Rear end of a lift-out card cage; four PCIe brackets are screwed to it. A server has a left and a right cage, one upside down to the other, and one piece must suit both. Datum: x from the brackets' tab seat, y rearwards from the bracket plane, z from the cage's mid-height, in mm.

- Brackets 120 × 18.42, lying level, middles at z −28.88, −8.56, 11.76 and 32.08; M3 tab screws at y 5.08, 9.21 below each middle.
- Cage roof and server floor: z ±41.75. Cage wall: x −114.6, with slots through which the brackets' toes pass.
- A pin on the floor, 4.2 across and 3 tall, at x −36.1, y 7.5, places the cage.
- Behind, a flap of the server's rear panel ends at y 12.5, x −9 to −8; exhaust must not escape round it.
- Half the weight of two cards: 15 N.
- Exhaust air up to 60 °C.
- 6,000 a year.

To suit both cages the frame is made the same at top and bottom. It is a channel 83.5 mm high and 12 mm deep, with three rivet holes and a 4.5 mm pin hole through both flanges. Whichever flange is lowest drops over the floor pin with 0.15 mm of play all round; the other is riveted to the roof.

It is stamped from 1.0 mm galvanised steel in a progressive die. Four windows of 90 × 12.7 mm let out air and give access to the ports, with 7.6 mm bars between them for the brackets to lie on.

The end flange is the tabs' seat. Its four screw holes are drawn into collars and tapped M3, for 2 mm of thread. The flange's rear edge turns in by 9 mm. This lip stiffens it and ends 0.5 mm in front of the rear panel's flap, so little exhaust escapes there.

Two tabs, 16 mm tall, at the other end are riveted to the cage wall.

The part in CadQuery (millimetres):

```python
"""GPU slot frame."""

import cadquery as cq


def row(middle, pitch, count):
    return [middle + (k - (count - 1) / 2) * pitch for k in range(count)]


T = 1
RIVET_HOLE = 3.3
CLINCH_D = 4.2
COLLAR_H = 1
SLOT_PITCH = 20.32
BLANK_W = 18.42
FRAME_DEPTH = 13
BLANK_SCREW_Y = 5.08
SLOT_ZS = row(1.6, SLOT_PITCH, 4)
TOP_Z = 84.5
GPU_X = (88, 203)
GPU_FRAME_Y = 755
GPU_TAB_X = 203.6
GPU_Z = (T + TOP_Z) / 2
GPU_RIVET_XS = row(147.5, 40, 3)
GPU_PIN = (167.5, GPU_FRAME_Y + 7.5)
GPU_LIP = 9


def block(xs, ys, zs):
    return cq.Workplane(origin=(xs[0], ys[0], zs[0])).box(
        xs[1] - xs[0], ys[1] - ys[0], zs[1] - zs[0], centered=False
    )


x, y = GPU_X[0] + T - GPU_TAB_X, GPU_PIN[1] - GPU_FRAME_Y
h = TOP_Z - T
depth = FRAME_DEPTH - T

# channel
xs = (x + 2.5, -3)
frame = block(xs, (0, depth), (-h / 2, h / 2)).edges("|X and <Y").fillet(2 * T)
frame = frame.cut(
    block(xs, (T, depth), (T - h / 2, h / 2 - T)).edges("|X and <Y").fillet(T)
)

# slot flange with its lip
zs = (2.5 - h / 2, h / 2 - 2.5)
flange = (
    block((-10, 0), (0, depth), zs)
    .edges("|Z and >X")
    .fillet(2 * T)
    .cut(block((-10, -T), (T, depth - T), zs).edges("|Z and >X").fillet(T))
    .cut(block((-10, -GPU_LIP), (T, depth), zs))
)
frame = frame.union(flange).union(block((-T, 0), (2 * T, depth - 2 * T), (-h / 2, 0)))

# slot windows
frame = frame.cut(
    cq.Workplane("XZ").pushPoints([(-54, z) for z in SLOT_ZS]).rect(90, 12.7).extrude(-T)
)

# Extruded and tapped M3 collars; the brackets' tabs are offset to the cards' solder side
screws = [(BLANK_SCREW_Y, z - BLANK_W / 2) for z in SLOT_ZS]
collar_plane = cq.Workplane("YZ", origin=(-T - COLLAR_H, 0, 0))
frame = frame.union(collar_plane.pushPoints(screws).circle((3 + T) / 2).extrude(COLLAR_H))
frame = frame.cut(collar_plane.pushPoints(screws).circle(3 / 2).extrude(T + COLLAR_H))

# tabs that are riveted to the cage wall
for z in row(0, 61, 2):
    zs = row(z, 16, 2)
    tab = (
        block((x, x + 5), (0, depth), zs)
        .edges("|Z and <X and <Y")
        .fillet(2 * T)
        .cut(block((x + T, x + 5), (T, depth), zs).edges("|Z and <X and <Y").fillet(T))
        .cut(cq.Workplane("YZ", origin=(x, 0, 0)).center(y, z).circle(RIVET_HOLE / 2).extrude(T))
    )
    frame = frame.union(tab)

# rivet and pin holes through the top and bottom flanges
side = cq.Workplane("XY", origin=(0, 0, -GPU_Z))
frame = frame.cut(
    side.pushPoints([(u - GPU_TAB_X, y) for u in GPU_RIVET_XS])
    .circle(RIVET_HOLE / 2)
    .extrude(2 * GPU_Z)
)
frame = frame.cut(
    side.pushPoints([(GPU_PIN[0] - GPU_TAB_X, y)])
    .circle((CLINCH_D + 0.3) / 2)
    .extrude(2 * GPU_Z)
)

result = frame
```
